The battery of a small quadcopter is strapped onto this plate. At full lift it presses down with 70 N. Datum: aircraft centre, x right, y forward.

Eight 6 mm posts carry the plate, all with M3 screws from above: (±13, 94.5), (±13, 53.5), (±13, -38.5) and (±10, -93). The battery or its leads lie over the last four, so nothing may stand up there.

An XT60 plug comes up at (0, -83.2). Its body is 15.8 × 8.3 mm, rounded on the left and square on the right. Its flange lies below, with M2.5 threads at x ±10.5. Two camera plates, 2 mm thick, end in tabs 8 mm long at (±10.5, 84). The tabs rise 1.2 mm above the plate's underside and need a 1 mm rubber pad over them, squeezed to 0.8 mm.

Screw tips stand 5 mm below the plate near the centre. Aerials work close by, so don't screen them. 2,000 a year.

Phenolic laminate passes radio and can be routed in small batches. The thickness follows from the load and the camera tabs.

The longest span is 92 mm. With all 70 N at one point beside the paired windows, the moment is 1,144 N mm on 13.4 mm of remaining width. At 3 mm thick that is 57 MPa, and the plate sags some 2 to 3 mm, clear of the screw tips.

The tabs' pockets are 1.2 + 0.8 = 2 mm deep, which leaves a 1 mm skin, and have 0.2 mm of play. The four holes under the battery and its leads are countersunk; the front four are plain.

The plug's opening copies its keyed shape with 0.2 mm of play all round, so the plate lifts off over it. The sides widen at the posts and to 37 mm at the centre, and narrow to 29 mm or less between. Hexagonal windows and two long slots lighten the plate.

The model, in CadQuery:

```python
"""Top plate."""

import math
import cadquery as cq

PLATE_T = 3
CHEEK_T = 2
M3_HOLE = 3.2
M3_SINK = 6.72
SIDES = (-1, 1)
POST_X, TAIL_POST_X = 13, 10
NOSE_POST_Y, FRONT_POST_Y, REAR_POST_Y, TAIL_POST_Y = 94.5, 53.5, -38.5, -93
LONG_POSTS = [(s * POST_X, y) for y in (NOSE_POST_Y, FRONT_POST_Y) for s in SIDES]
TAIL_POSTS = [(s * TAIL_POST_X, TAIL_POST_Y) for s in SIDES]
SHORT_POSTS = [(s * POST_X, REAR_POST_Y) for s in SIDES] + TAIL_POSTS
WINDOW_R, WINDOW_X, WINDOW_STEP, WINDOW_CORNER = 4.5, 6, 9, 0.8  # hexagonal windows
NOSE_WINDOW_Y, FRONT_WINDOW_Y = 74, 34.5
WINDOWS = [(s * WINDOW_X, y) for y in (NOSE_WINDOW_Y, FRONT_WINDOW_Y) for s in SIDES]
CENTRE_WINDOWS = [(0, NOSE_WINDOW_Y + WINDOW_STEP), (0, NOSE_WINDOW_Y - WINDOW_STEP), (0, FRONT_WINDOW_Y + WINDOW_STEP), (0, 0)]
SLOT_X, SLOT_Y, SLOT_L, SLOT_W = 3.4, -58.5, 29, 4
NOSE_Y = 99
TOP_END = -97.5
TOP_OUTLINE = [(17.2, NOSE_Y, 1), (17.2, 89.5, 1), (14.5, 86.5, 2), (14.5, 61, 2), (17.2, 58, 1), (17.2, 47.5, 1), (14.5, 44.5, 2), (14.5, 22.5, 2),
               (18.5, 18, 1), (18.5, -18, 1), (14.5, -22.5, 2), (14.5, -33.5, 2), (17, -35.5, 1), (17, -41.5, 1), (14.5, -44, 2), (13, -77, 10),
               (14, -82, 10), (14, TOP_END, 3)]  # right half: x, y, corner radius
XT_Y = -83.2
XT_W = 15.8
XT_L = 8.3
XT_SCREWS = 21
XT_HOLE = 2.7
XT_PLAY = 0.2
CAMERA_W = 19
CAMERA_Y = 84
TAB_L = 8
RELIEF_R = 0.9
TAB_PLAY, POCKET_DEPTH = 0.2, 2  # the upper tab enters a blind pocket under the top plate
CHEEK_X = (CAMERA_W + CHEEK_T) / 2
CHEEKS = [(s * CHEEK_X, CAMERA_Y) for s in SIDES]


def outline(corners):
    """A sketch from corners (x, y, radius)."""
    points = [c[:2] for c in corners]
    sketch = cq.Sketch().polygon(points + points[:1])
    for x, y, radius in corners:
        if radius:
            sketch = sketch.reset().vertices(cq.selectors.NearestToPointSelector((x, y, 0))).fillet(radius)
    return sketch.reset()


def both_sides(half):
    return half[::-1] + [(-x, y, r) for x, y, r in half]


def hexagon(radius):
    return outline([(radius * math.sin(k * math.pi / 3), -radius * math.cos(k * math.pi / 3), WINDOW_CORNER) for k in range(6)])


def xt_section(grow=0.0):
    """The XT60's keyed section: round at the minus end, square at the plus end."""
    x, y = XT_W / 2 + grow, XT_L / 2 + grow
    return outline([(x, -y, 1), (x, y, 1), (-x, y, y - 0.4), (-x, -y, y - 0.4)])


def tab_slot(play=0.0):
    """For a cheek's tab, relieved at the corners."""
    return (
        cq.Sketch()
        .rect(CHEEK_T + play, TAB_L + play)
        .rarray(CHEEK_T + play, TAB_L + play - RELIEF_R * math.sqrt(3), 2, 2)
        .circle(RELIEF_R)
        .reset()
        .clean()
    )


windows = cq.Workplane("XY").pushPoints(WINDOWS + CENTRE_WINDOWS).placeSketch(hexagon(WINDOW_R)).extrude(PLATE_T)
slots = cq.Workplane("XY").pushPoints([(s * SLOT_X, SLOT_Y) for s in SIDES]).slot2D(SLOT_L, SLOT_W, 90).extrude(PLATE_T)
xt_opening = cq.Workplane("XY").pushPoints([(0, XT_Y)]).placeSketch(xt_section(XT_PLAY)).extrude(PLATE_T)
pockets = cq.Workplane("XY").pushPoints(CHEEKS).placeSketch(tab_slot(TAB_PLAY)).extrude(POCKET_DEPTH)

plate = (
    cq.Workplane("XY")
    .placeSketch(outline(both_sides(TOP_OUTLINE)))
    .extrude(PLATE_T)
    .cut(windows)
    .cut(slots)
    .cut(xt_opening)
    .faces(">Z")
    .workplane(origin=(0, 0, PLATE_T))
    .pushPoints(LONG_POSTS)
    .hole(M3_HOLE)
    .faces(">Z")
    .workplane(origin=(0, 0, PLATE_T))
    .pushPoints(SHORT_POSTS)  # flush under the battery
    .cskHole(M3_HOLE, M3_SINK, 90)
    .faces(">Z")
    .workplane(origin=(0, 0, PLATE_T))
    .pushPoints([(s * XT_SCREWS / 2, XT_Y) for s in SIDES])
    .hole(XT_HOLE)
    .cut(pockets)
)

result = plate
```
